A servo motor stands upright in a square well in a robot's iron casting. The well must be closed against drips and dust, while the motor's encoder cap stays outside.

Datum: motor axis x = y = 0, casting top z = 0, x forward, in mm.

- Well: 106 square. The casting round it reaches about 63 from the axis on each side.
- Encoder cap: Ø66, rising through the cover.
- A plug, 17 across, sticks out of the cap to the rear, x −31 to −47. Its underside is at z 4.5. It is screwed in after the cover is on.
- A foam gasket lies between casting and cover and must be squeezed to 2.5. It is a whole sheet that spans the well, is stretched round the encoder cap and presses on the leg in front. A spacer Ø6, 2.5 long, round each screw sets the squeeze.
- M4 threads in the casting at (−58, ±30) and (10, ±58).
- A cast leg rises in front from x 54, for all y below 43.
- No load but a hand leaning on it. 1,500 a year.

The plug decides the thickness. The cover starts at z 2.5 on the squeezed gasket, so 1.52 mm sheet ends at 4.02 and passes 0.5 mm under the plug. Sheet of 3 mm would end at 5.5 and foul it.

A flat plate is enough, so it is laser-cut from S235 and painted, with no tool to pay for. A Ø69 hole leaves 1.5 mm round the encoder cap; the gasket closes that ring.

The plate is 130 mm wide and overhangs the casting by about 2 mm. Its front edge stops at x 53, 1 mm short of the leg, and steps forward to x 58 beyond y 44, where the leg has ended. Four 4.5 mm holes match the threads and spread the squeeze along the sides and rear of the well. In front the plate ends level with the well's wall and squeezes nothing; there the gasket's edge presses on the leg and closes the gap.

CAD program (build123d, mm):

```python
"""Motor cover. Its underside is drawn on z = 0, which lies 2.5 above the casting's top."""

import math
from collections import namedtuple
from build123d import *

LEAD = 0.5  # lead-in chamfer of the seats
DRILL_POINT = 0.3  # of the diameter, at 118 degrees
THIN_PLATE = 1.52
CLEAR = {3: 3.4, 4: 4.5, 5: 5.5, 6: 6.6, 8: 9, 10: 11, 12: 13.5}
TOWER_HALF, TOWER_TOP, WELL_HALF = 63, 300, 53
Motor = namedtuple("Motor", "flange corner pcd screw pilot thick body length cap cap_length shaft reach key tap socket")
WAIST_MOTOR = Motor(100, 132, 115, 6, 95, 10, 96, 136, 66, 32, 19, 35, 6, 6, 54)
WAYS = {"+X": (1, 0, 0), "-X": (-1, 0, 0), "+Y": (0, 1, 0), "-Y": (0, -1, 0), "+Z": (0, 0, 1), "-Z": (0, 0, -1)}


def at(x, y, z, way="+Z", turn=0):
    """A place whose z axis points that way."""
    return Location(Plane((x, y, z), (0, 1, 0) if "X" in way else (1, 0, 0), WAYS[way])) * Rot(0, 0, turn)


def rounded(corners):
    """The circles that round a polygon's corners (u, v, radius), given anticlockwise; hollow corners get a negative radius."""
    circles = []
    for k, (u, v, r) in enumerate(corners):
        here = Vector(u, v)
        back, on = ((Vector(*corners[i][:2]) - here).normalized() for i in (k - 1, (k + 1) % len(corners)))
        centre = here + (back + on).normalized() * (r / math.sin(math.radians(back.get_angle(on)) / 2))
        circles.append((centre.X, centre.Y, r if on.cross(back).Z > 0 else -r))
    return circles


def outline(circles, inset=0):
    """The face inside a band that is drawn anticlockwise round circles (u, v, radius)."""
    circles = [(Vector(u, v), r - inset) for u, v, r in circles]
    if len(circles) == 1:
        return Face(Wire.make_circle(circles[0][1], Plane(circles[0][0])))
    runs = []
    for (a, ra), (b, rb) in zip(circles, circles[1:] + circles[:1]):
        out = (b - a).normalized().rotate(Axis.Z, -math.degrees(math.acos((ra - rb) / (b - a).length)))
        runs.append((a + out * ra, b + out * rb))
    edges = []
    for (start, end), (after, _) in zip(runs, runs[1:] + runs[:1]):
        edges += [Edge.make_line(start, end), Edge.make_tangent_arc(end, end - start, after)]
    return Face(Wire(edges))


def prism(plane, circles, height, inset=0):
    return Solid.extrude(plane * outline(circles, inset), plane.z_dir * height)


def spun(corners, place=Location()):
    """A body of revolution from corners (r, z) or (r, z, fillet)."""
    with BuildPart() as body:
        with BuildSketch(Plane.XZ) as section:
            Polygon(*[corner[:2] for corner in corners], align=None)
            for r, z, radius in (corner for corner in corners if len(corner) == 3):
                fillet(section.vertices().sort_by_distance((r, z, 0))[0], radius)
        revolve(axis=Axis.Z)
    return body.part.moved(place)


def cut(*tools):
    for tool in tools:
        add(tool, mode=Mode.SUBTRACT)


def drill_below(holes):
    """The drill for a blind thread or pin hole."""
    return (round(holes.d - holes.pitch + 0.01, 1), 3 * holes.pitch) if "tap" in holes.kind else (holes.d - (0.2 if holes.d < 13 else 0.5), 1.5)


def machine(table):
    for holes in table:
        r, deep = holes.d / 2, -holes.depth
        corners = [(0, 0), (r + LEAD, 0), (r, -LEAD)] if holes.kind == "seat" else [(0, 0), (r, 0)]
        corners.append((r, deep))
        if holes.kind in ("tap", "ream"):
            drill, more = drill_below(holes)
            corners += [(drill / 2, deep), (drill / 2, deep - more)]
        tool = spun([*corners, (0, corners[-1][1] - (DRILL_POINT * holes.d if holes.kind == "blind" else 0))])
        with Locations(*holes.places):
            add(tool, mode=Mode.SUBTRACT)


TOWER_SCREWS = [at(x, y * hand, TOWER_TOP) for x, y in ((-58, 30), (10, 58)) for hand in (-1, 1)]
Flat = namedtuple("Flat", "thick outline windows holes", defaults=[()])


def round_holes(d, points):
    return [[(u, v, d / 2)] for u, v in points]


COVER_HALF = TOWER_HALF + 2
COVER_BACK = [(58, COVER_HALF, 12), (-COVER_HALF, COVER_HALF, 24), (-COVER_HALF, -COVER_HALF, 24)]
TOWER_POINTS = [(place.position.X, place.position.Y) for place in TOWER_SCREWS]
MOTOR_COVER = Flat(THIN_PLATE, rounded([(WELL_HALF, -COVER_HALF, 4), (WELL_HALF, 44, 2), (58, 44, 2), *COVER_BACK]),
                   round_holes(WAIST_MOTOR.cap + 3, [(0, 0)]) + round_holes(CLEAR[4], TOWER_POINTS))
flat = MOTOR_COVER

with BuildPart() as sheet:
    add(prism(Plane.XY, flat.outline, flat.thick))
    cut(*[prism(Plane.XY, window, flat.thick) for window in flat.windows])
    machine(flat.holes)

result = sheet.part
```
